A square mast slides inside a guide tube on wear pads. The pads push outwards on the tube's thin walls, and each of the two rows of pads needs reinforcement around the tube. Design that reinforcement.

Datum is the guide's axis. The tube is 127 mm square outside with 5.9 mm walls and outer corners of about 9 mm radius. Its rear face is fixed flat to a thick steel plate, which supports that side. The pads are 60 mm across, centred on each face. In the worst rope pull one pad presses with 70 kN, on any face. On one side a hydraulic ram's barrel passes, its surface 91.5 mm from the axis.

The guide is pushed into soil and mud. Two rows in each machine make 30 a year.

The rear face already has its plate, so I wrap the other three with a U whose ends are welded to that plate. It is flame-cut from 60 mm S355 in one piece, since corner welds would have to carry bending as well.

The ram sets the depth of the leg on its side. With 24.8 mm there the collar reaches 88.5 mm from the axis and clears the barrel by 3 mm. What strength is still missing has to come from the other leg and from the height, hence the thick plate.

Only a leg's foot is held by the plate. Its front end can sway sideways with the web, which nothing but the other leg holds back. I treat the U as such a frame, with both feet fixed. If both legs were 24.8 mm deep, 70 kN on the middle of one would bend its foot with about 2.55 kN m. A section of 24.8 by 38.1 mm has a modulus of 3900 mm³, so the stress would be about 650 MPa, nearly twice the yield of 345 MPa.

So the leg away from the ram is 75 mm deep, which steadies the front, and the collar is 60 mm high. The foot on the ram's side then takes about 1.75 kN m on 6150 mm³, or 285 MPa, below the 335 MPa at which S355 of that thickness yields. The pull is highest at that foot's inner edge, which lies against the tube where no fillet weld reaches. That foot is therefore ground to a bevel from outside and welded through. The other foot takes about 4.1 kN m when its own pad presses, and is too deep to weld through. Fillets of 12 mm on its three open sides carry that with about 180 MPa in their throats, where about 240 is allowed.

Centred on its pads, the upper collar would come within 3 mm of the hose on the ram's upper port. I ask the guide's designer to weld it on 5 mm higher, flush with the guide's mouth, which leaves 8 mm.

The slot has 0.2 mm of play on each side to slip over the tube, and its inner corners follow the tube's radius. Straight from the cutting table that play can't be counted on: the tube may be rolled 1 mm oversize, and a cut through such thick plate strays about as much. So the slot is cut 2 mm short on each face and milled to the tube as measured, with the same play. The model below shows it finished, for a tube of nominal size. The bevel on the ram's side is not drawn.

The part in CadQuery (millimetres):

```python
"""Guide collar."""

import cadquery as cq

INCH = 25.4
GUIDE_WALL = 5.9
MAST_GUIDE = 5 * INCH
COLLAR_LEG = 25
FAR_LEG, COLLAR_HEIGHT = 75, 60  # the leg away from the ram steadies the front

back, inner, outer = MAST_GUIDE / 2, MAST_GUIDE / 2 + 0.2, MAST_GUIDE / 2 + COLLAR_LEG
far, corner = inner + FAR_LEG, 1.5 * GUIDE_WALL
far_side = [(-back, inner), (back, inner), (back, far), (-outer, far)]
ram_side = [(-outer, -outer), (back, -outer), (back, -inner), (-back, -inner)]

result = (
    cq.Workplane("XY")
    .polyline([*far_side, *ram_side])  # the slot is milled to the tube as measured
    .close()
    .extrude(COLLAR_HEIGHT)
    .edges("|Z and >>X[1]")
    .fillet(corner)
    .edges("|Z and <X")
    .fillet(COLLAR_LEG)
)
```
